This plate closes the underside of a drone's body and ties its legs to it. Positions are in mm from the centre, x across, y fore and aft, mirrored to all four quarters unless noted.

- The body's walls above follow (124, 40), (113, 110), (88, 135), (64, 162), with corners of radius 14. That is their outline 35.5 above the plate; their draft brings them in by 0.43 where they meet it.
- M4 bolts through the arm roots: (72.1, 72.1) and (99.7, 99.7).
- M4 screws from below into the body: legs at x 92 and 110, y 55.5 and 88.5; plate at (66, 140).
- M4 threads for units hung below: (30, 150). M3 supports for a circuit board above: (35, 55).
- Cable grommets for 12 mm holes, not mirrored: (0, -118), (20, 118), (-106, 20).
- Each leg pulls with about 90 N at full thrust and pushes harder on landing.
- Outdoors; water must not collect inside. 50 a year.

All the interfaces lie in one plane, so this is a flat laser-cut blank with no bends. I choose 6061-T6, 1.2 mm thick and anodised. The sheet can be thin because the legs' screws clamp it straight against the body: it spreads their load and doesn't span between them. It weighs about 0.23 kg.

The outline runs 0.5 mm inside the one given, which the draft cuts to 0.07 mm at the plate. The screws' play of 0.25 mm can therefore leave an edge about 0.2 mm proud, so the cut edges are deburred before anodising. The 28 holes for M4 bolts and screws are 4.5 mm, which absorbs the moulding's tolerance.

Where a thread is needed, nobody can hold a nut inside the closed body. The four holes at (30, 150) are therefore 5.4 mm for M4 clinch nuts, and the four under the circuit board are 4.2 mm for clinched standoffs.

Eight 3 mm drain holes, at (30, 130) and (108, 38) in each quarter, let water out of the floor near the ends and the sides.

The model, in build123d:

```python
"""Bottom plate."""

import math
from build123d import *

ARM_ANGLES = (-45, 45, 135, 225)
CLEAR = {2: 2.4, 3: 3.4, 4: 4.5, 5: 5.5, 6: 6.6}
CLINCH_HOLE = {3: 4.2, 4: 5.4}
PLAN = ((124, 40), (113, 110), (88, 135), (64, 162))
PLAN_CORNER = 14
PLATE = 1.2
ROOT_BOLTS_R = (102, 141)
PLATE_SCREW = (66, 140)
CHIN_X, CHIN_Y = 30, 150
GROMMETS = ((0, -118), (20, 118), (-106, 20))
GROMMET_HOLE, DRAIN_D, DRAINS = 12, 3, ((30, 130), (108, 38))
LEG_Y = 72
LEG_SCREWS_X = (92, 110)
LEG_SCREW_Y = 16.5
POWER_HOLES = (35, 55)
CUT = Mode.SUBTRACT
BOTH = (1, -1)


def polar(radius, angle):
    return radius * math.cos(math.radians(angle)), radius * math.sin(math.radians(angle))


def four(x, y):
    return [(sx * x, sy * y) for sy in BOTH for sx in BOTH]


def plan(inset):
    """The body's outline seen from above, set in by inset."""
    side = [*[(x, -y) for x, y in reversed(PLAN)], *PLAN]
    with BuildSketch() as outline:
        Polygon(*side, *[(-x, -y) for x, y in side], align=None)
        if inset:
            offset(amount=-inset, kind=Kind.INTERSECTION)
        fillet(outline.vertices(), PLAN_CORNER - inset)
    return outline.sketch


LEG_SCREWS = [(x, LEG_Y + s * LEG_SCREW_Y) for x in LEG_SCREWS_X for s in BOTH]
ROOT_BOLTS = [polar(r, a) for a in ARM_ANGLES for r in ROOT_BOLTS_R]
BOSSES = [(s * x, y) for s in BOTH for x, y in (*LEG_SCREWS, PLATE_SCREW)]

with BuildPart() as p:
    with BuildSketch():
        add(plan(0.5))
        with Locations(*ROOT_BOLTS, *[(x, s * y) for x, y in BOSSES for s in BOTH]):
            Circle(CLEAR[4] / 2, mode=CUT)
        with Locations(*four(CHIN_X, CHIN_Y)):
            Circle(CLINCH_HOLE[4] / 2, mode=CUT)
        with Locations(*four(*POWER_HOLES)):
            Circle(CLINCH_HOLE[3] / 2, mode=CUT)
        with Locations(*GROMMETS):
            Circle(GROMMET_HOLE / 2, mode=CUT)
        with Locations(*[at for drain in DRAINS for at in four(*drain)]):
            Circle(DRAIN_D / 2, mode=CUT)
    extrude(amount=PLATE)

result = p.part
```
